This plate closes the back of a joint motor, carries the rotor's rear bearing and holds the brake. Datum: the motor housing's rear face, z rearward, angles from +x, clockwise as seen from the rear.

- Housing: 70 mm outside, 50 mm bore. Four M3 screws on a 63 mm circle, at 0° and each 90°, clamp the plate.
- The windings end at z −4.5 and need 1 mm of air.
- Bearing: 10 x 19 x 5 mm, from z −3 to 2. A spring washer behind it, 0.8 mm as fitted, pushes it forward with 20 N.
- The 10 mm shaft ends at z 3; a 6 mm tail runs on.
- Brake: 0.4 N m, mounting face at z 5, two M3 screws on a 33 mm circle at 0° and 180°, reaching 6 mm in.
- A cover is held by two M3 screws on the 63 mm circle, at 45° and 225°.
- Three 2 mm motor leads pass at radius 22.5 mm, at 253°, 265° and 277°, each in a 3.2 mm bush.
- Fourteen a year.

A bearing that must slide under a light spring needs a true, slightly loose seat. The plate is therefore turned from 6061-T6 bar, with the seat bored to 19.02 mm.

The seat is 6.3 mm deep, and its floor at z 2.8 leaves just the washer's 0.8 mm behind the bearing. A 15 mm hole goes on through the floor and clears the shaft.

A 49.96 mm spigot centres the plate in the housing. It enters 3.5 mm, which keeps 1 mm from the windings. Outside it, a 5 mm flange of 70 mm diameter takes the clamping and cover screws. The middle is 8.5 mm thick in all, so the brake's screws find their 6 mm of thread. Holes for screws and leads are drilled in a jig after turning.

The model, in CadQuery:

```python
"""Bearing plate. Here z points forward, and the motor housing's rear face lies at z = -69."""

import math
import cadquery as cq

CLEAR = {2: 2.4, 2.5: 2.9, 3: 3.4, 4: 4.5, 5: 5.5, 6: 6.6, 8: 9}
PLAY = 0.04
LEAD_IN = 0.5


def polar(r, angle):
    return r * math.cos(math.radians(angle)), r * math.sin(math.radians(angle))


BEARINGS = {"6800": (10, 19, 5, 12.9, 0, 0), "6903": (17, 30, 7, 21.2, 0, 0), "F6902": (15, 28, 7, 19.2, 30.5, 1.5), "F6801": (12, 21, 5, 14.9, 23, 1)}
MODULE_D = 70
HOUSING_END = -69
PLATE_END = -74
STATOR_D = 50
STATOR_Z = -46
STATOR_L = 14
WINDING_REAR = 4.5
WINDING_AIR = 1
WINDING_END = STATOR_Z - STATOR_L - WINDING_REAR
REAR_BEARING_Z = -71
LEAD_BUSH_D = 3.2
LEAD_R = 22.5
PHASE_WAYS = [polar(LEAD_R, angle) for angle in (253, 265, 277)]
WAVE_WASHER_T = 0.8  # as fitted; it preloads the rotor's rear bearing, which slides in its seat
TIE_CIRCLE = 63
BRAKE_CIRCLE = 33


def make_bearing_plate():
    r, pilot, race, nose, c = MODULE_D / 2, (STATOR_D - PLAY) / 2, (BEARINGS["6800"][1] + 0.02) / 2, WINDING_END - WINDING_AIR, LEAD_IN
    floor = REAR_BEARING_Z - WAVE_WASHER_T
    return (
        cq.Workplane("XZ")
        .polyline([(race + c, nose), (pilot - c, nose), (pilot, nose - c), (pilot, HOUSING_END), (r - c, HOUSING_END), (r, HOUSING_END - c), (r, PLATE_END + c), (r - c, PLATE_END),
                   (race - 2, PLATE_END), (race - 2, floor), (race, floor), (race, nose - c)])
        .close()
        .revolve(360, (0, 0, 0), (0, 1, 0))
        .copyWorkplane(cq.Workplane("XY", origin=(0, 0, PLATE_END)))
        .polarArray(TIE_CIRCLE / 2, 0, 360, 4).circle(CLEAR[3] / 2).cutThruAll()
        .polarArray(BRAKE_CIRCLE / 2, 0, 360, 2).circle(3 / 2).cutThruAll()
        .polarArray(TIE_CIRCLE / 2, 45, 360, 2).circle(3 / 2).cutThruAll()
        .pushPoints(PHASE_WAYS).circle(LEAD_BUSH_D / 2).cutThruAll()
    )


result = make_bearing_plate()
```
